On one side of a robot's shoulder a steel hub with its screw heads lies open in a round recess, 105 mm across, and needs a cap that continues the casting's shape. The hub's flat face, 100 mm in diameter, lies 65 mm from the shoulder's mid-plane; the slightly crowned skin around it rises to 72 mm. For fixing, the hub has M3 threads, 8 mm deep, on an 88 mm circle at 90° (straight up), 199° and 341°. Nothing stands proud of its face. The cap is wiped daily with disinfectant, carries no load but a knock, and comes off for service. Yearly need: 100.

With only 7 mm between hub and skin, this is a shallow lid whose outside is part of a sculpted surface. A mould for it wouldn't pay at 100 a year, so it is sintered in PA12 and painted to match the casting.

The disc is 104 mm across, which leaves a gap of 0.5 mm all round. Its outer face is cut from the casting's own surface, so the crown runs through without a step. Inside, a 72 mm hollow leaves a wall of 2.3 mm at the middle, while the solid ring outside it rests on the hub and holds the screws.

Each M3 head bears on 3 mm of plastic in a counterbore, and ends about flush with the skin. An M3 x 8 then has 5 mm of thread in the hub.

The model, in FreeCAD:

```python
"""Shoulder cover. y = 0 is the shoulder's mid-plane, and the cap faces -y. z points up, and the hub's axis lies at x = 0, z = 153."""

import math
import FreeCAD as App
import Part
from FreeCAD import Vector

J2_UP = 153  # height of the hub's axis above z = 0
DRAFT = 1.5
SHOULDER_ROWS = [(8, -77, 76, 76, 2), (30, -77, 72, 74, 2.1), (68, -75, 63, 72, 2.7), (108, -66, 56, 72, 4.5), (138, -63, 60, 72, 7), (J2_UP + 62, -62, 62, 72, 8)]
SHOULDER = dict(cover=104, cover_screws=(90, 199, 341), cover_pcd=88)
HUB = dict(face=65)
COVER_WALL = 2.3


def tan(degrees):
    return math.tan(math.radians(degrees))


def section(z, front, rear, half, n, slope):
    """A link's outline at z. Both halves lean in from the parting at y = 0 by slope, the draft."""
    x, reach, edges = (front + rear) / 2, (rear - front) / 2, []
    lean = min(slope * half, 0.6 * reach)
    turns = [k * math.pi / 400 for k in range(401)]
    rise = [abs(math.sin(t)) ** (2 / n) if 0 < k < 400 else 0 for k, t in enumerate(turns)]
    for high in (half, -half):
        fine = [Vector(x + (reach - lean * r) * math.copysign(abs(math.cos(t)) ** (2 / n), math.cos(t)), high * r, z) for t, r in zip(turns, rise)]
        run = [0.0]
        for a, b in zip(fine, fine[1:]):
            run.append(run[-1] + (b - a).Length)
        points = [fine[0]]
        for k in range(1, 16):
            s = run[-1] * k / 16
            i = max(j for j, length in enumerate(run) if length <= s)
            points.append(fine[i] + (fine[i + 1] - fine[i]) * ((s - run[i]) / (run[i + 1] - run[i])))
        points.append(fine[-1])
        curve = Part.BSplineCurve()
        curve.interpolate(
            Points=points,
            InitialTangent=Vector(-lean, high, 0).normalize(),
            FinalTangent=Vector(-lean, -high, 0).normalize(),
            Parameters=[float(k) for k in range(17)],
        )
        edges.append(curve.toShape())
    return Part.Wire(edges)


def barrel(row):
    """Rows that close a link's upper end round its joint axis."""
    z, front, rear, half, n = row
    x, r = (front + rear) / 2, (rear - front) / 2
    return [(z - r * (1 - math.sqrt(1 - f * f)), x - r * f, x + r * f, half * (1 - 1.3 * (1 - f) ** 5), n) for f in (1, 0.99, 0.97, 0.93, 0.87, 0.8, 0.7, 0.6, 0.5, 0.4, 0.3, 0.2, 0.12)]


def even(rows):
    """Rows at even steps, on curves that pass through the given ones and never overshoot them."""
    steps = [math.hypot(b[0] - a[0], max(abs(v - u) for u, v in zip(a[1:4], b[1:4]))) for a, b in zip(rows, rows[1:])]
    rates = [[(v - u) / h for u, v in zip(a, b)] for a, b, h in zip(rows, rows[1:], steps)]
    slopes = [rates[0], *([2 * p * q / (p + q) if p * q > 0 else 0 for p, q in zip(a, b)] for a, b in zip(rates, rates[1:])), rates[-1]]
    out, count = [], min(max(round(sum(steps) / 13), 16), 40)
    for i in range(count):
        s, k = i * sum(steps) / (count - 1), 0
        while k < len(steps) - 1 and s > steps[k]:
            s, k = s - steps[k], k + 1
        t, h = s / steps[k], steps[k]
        out.append([(1 + 2 * t) * (1 - t) ** 2 * a + t * (1 - t) ** 2 * h * p + t * t * (3 - 2 * t) * b + t * t * (t - 1) * h * q for a, b, p, q in zip(rows[k], rows[k + 1], slopes[k], slopes[k + 1])])
    return out


def sculpt(rows):
    """A smooth solid through a link's rows, with a round upper end."""
    rows = even(rows[:-1] + barrel(rows[-1]))
    beside = [(rows[max(k - 1, 0)], rows[min(k + 1, len(rows) - 1)]) for k in range(len(rows))]
    steep = [min(math.hypot(1, max(abs(b[1] - a[1]), abs(b[2] - a[2])) / (b[0] - a[0])), 4) for a, b in beside]
    sections = [section(*row, tan(DRAFT) * s) for row, s in zip(rows, steep)]
    return Part.makeLoft(sections, True, False, False, 8)


CLEAR = {2: 2.4, 2.5: 2.9, 3: 3.4, 4: 4.5, 5: 5.5, 6: 6.6, 8: 9, 10: 11}
HEAD = {2: 3.8, 2.5: 4.5, 3: 5.5, 4: 7, 5: 8.5, 6: 10, 8: 13, 10: 16}
OUT = Vector(0, -1, 0)


def counterbored(places, d, grip, sunk):
    """Clearance holes under heads that bear at places, sunk this far below the face."""
    holes = []
    for place in places:
        holes.append(Part.makeCylinder((HEAD[d] + 1) / 2, sunk, place, OUT))
        holes.append(Part.makeCylinder(CLEAR[d] / 2, grip, place, -OUT))
    return holes


def side_cover(skin, d, seat, hollow, crown, screws):
    """The cap of a link's skin beyond its seat, hollowed from the seat to leave COVER_WALL under the crown."""
    middle = Vector(0, -seat, J2_UP)
    cover = Part.makeCylinder(d / 2, 30, middle, OUT).common(skin)
    cover = cover.cut(Part.makeCylinder(hollow / 2, crown - seat - COVER_WALL, middle, OUT))
    for hole in counterbored([Vector(x, -seat - 3, z) for x, z in screws], 3, 3, crown - seat):
        cover = cover.cut(hole)
    return cover


screws = [(SHOULDER["cover_pcd"] / 2 * math.cos(math.radians(turn)), J2_UP + SHOULDER["cover_pcd"] / 2 * math.sin(math.radians(turn))) for turn in SHOULDER["cover_screws"]]

result = side_cover(sculpt(SHOULDER_ROWS), SHOULDER["cover"], HUB["face"], 72, SHOULDER_ROWS[-1][3], screws)
Part.show(result)
```
